Three of these lift a palm-sized flying toy, 600,000 a year in all, and each must give 6.9 g of lift to hover, on a motor that offers 0.4 mN·m at 40,000 rpm. It goes on a plain round shaft, 0.8 mm across, that stands 3.4 mm out of the motor's front face and turns anticlockwise seen from its tip; lift acts toward the tip. Measured from that face, a guard closes the space 5.4 mm above at the axis, 4.8 mm at 11.8 mm radius and 2.8 mm at the 15.7 mm wall, and screw bosses on the cover pass at 13.6 mm radius as the toy is closed. The motor is 6 mm across, and beside it the blades have 5.3 mm free behind its front face. Hair and small objects can pass the guard and hit the blades.

Lift at little torque wants the largest disc that fits. The cover's bosses pass at 13.6 mm, so the tips end at 13.5 mm, and the blades are best turned away from the bosses while closing. There are three blades, each 6.4 mm wide in plan at its widest and pitched about 29 degrees there, with a straight leading edge.

Polypropylene gives way when a blade strikes something and springs back. It is injection moulded, with the parting along each blade's mean surface. Measured along the axis, the blades are 0.9 mm thick in the middle and 0.65 mm near the edges, so that they fill. A gate on the hub feeds all three alike, which helps balance.

The hub is 2.6 mm across and 3.9 mm high. Its bore has three flats that lie 0.05 mm inside the shaft's radius, with relief between them, so the press does not depend on a perfectly round hole. The bore is blind at 3.1 mm, so the hub stops on the shaft's tip, 0.3 mm clear of the motor.

The part in build123d (millimetres):

```python
"""Propeller.

z = 0 is the underside of the hub, 0.3 mm in front of the motor's front face; +Z points to the shaft's tip.
MOTOR_Z and PROP_Z are heights of the motor's rear end and of the hub's underside in the toy; only their difference counts here.
"""

import functools
from build123d import *

CAGE_ANGLES = (90, 210, 330)
LEAD_IN = 0.3
MOTOR_L = 12
MOTOR_Z = 3.7
SHAFT_D, SHAFT_L = 0.8, 3.4
PROP_Z = 16
HUB_D, HUB_H = 2.6, 3.9
PROP_BORE, PROP_PRESS = 0.9, 0.1  # three flats in the bore bite on the shaft
PROP_BORE_L = MOTOR_Z + MOTOR_L + SHAFT_L - PROP_Z  # the hub stops on the tip of the shaft
BLADES = 3
LEADING_Y = 1
BLADE_ROWS = [  # leading edge x, z; trailing edge x, y, z
    (0.6, 3.1, 0.6, -0.9, 1.0),
    (3.0, 3.1, 2.9, -2.5, 0.3),
    (5.5, 3.0, 5.3, -4.4, -0.3),
    (7.4, 3.0, 7.2, -5.4, -0.6),
    (9.2, 3.0, 9.3, -4.8, -0.1),
    (11.0, 2.9, 11.4, -3.6, 0.7),
    (12.6, 2.8, 13.3, -2.4, 1.6),
]
BLADE_T, BLADE_EDGE_T = 0.9, 0.65  # along the axis; thick enough to fill
BLADE_NOSE = 0.25  # depth of the round on each edge
CAMBER = 0.05  # of the chord
ON_BASE = (Align.CENTER, Align.CENTER, Align.MIN)


def three_sided(flat):
    """The triangle whose sides lie that far from the centre."""
    with BuildSketch() as triangle:
        RegularPolygon(flat, 3, major_radius=False, rotation=CAGE_ANGLES[0])
    return triangle.sketch


def blade_station(row):
    """The upright plane of a blade section, from trailing to leading edge, with its mean line in it."""
    lead_x, lead_z, trail_x, trail_y, trail_z = row
    along = Vector(lead_x - trail_x, LEADING_Y - trail_y)
    chord = along.length
    plane = Plane(origin=(trail_x, trail_y, 0), x_dir=along, z_dir=along.cross(Vector(0, 0, 1)))
    return plane, [(0, trail_z), (chord / 2, (trail_z + lead_z) / 2 + CAMBER * chord), (chord, lead_z)]


@functools.cache
def make_propeller():
    """Right-handed: it lifts toward +Z when it turns anticlockwise."""
    with BuildPart() as blade:
        for row in BLADE_ROWS:
            plane, mean = blade_station(row)
            trail, middle, lead = mean
            shoulders = [Vector(edge) + (Vector(middle) - Vector(edge)).normalized() * BLADE_NOSE for edge in (trail, lead)]
            spine = (shoulders[0], Vector(middle), shoulders[1])
            back, face = [[p + Vector(0, side * t / 2) for p, t in zip(spine, (BLADE_EDGE_T, BLADE_T, BLADE_EDGE_T))] for side in (1, -1)]
            with BuildSketch(plane):
                with BuildLine():
                    ThreePointArc(*face)
                    ThreePointArc(face[-1], lead, back[-1])
                    ThreePointArc(*back[::-1])
                    ThreePointArc(back[0], trail, face[0])
                make_face()
        loft()
    with BuildPart() as propeller:
        Cylinder(HUB_D / 2, HUB_H, align=ON_BASE)
        fillet(propeller.edges().sort_by(Axis.Z)[-1], 0.4)
        with PolarLocations(0, BLADES):
            add(blade.part)
        with BuildSketch():
            Circle(PROP_BORE / 2)
            add(three_sided((SHAFT_D - PROP_PRESS) / 2), mode=Mode.INTERSECT)
        extrude(amount=PROP_BORE_L, mode=Mode.SUBTRACT)
        Cone(SHAFT_D / 2 + LEAD_IN, SHAFT_D / 2 - 0.1, LEAD_IN + 0.1, align=ON_BASE, mode=Mode.SUBTRACT)
    return propeller.part


result = make_propeller()
```
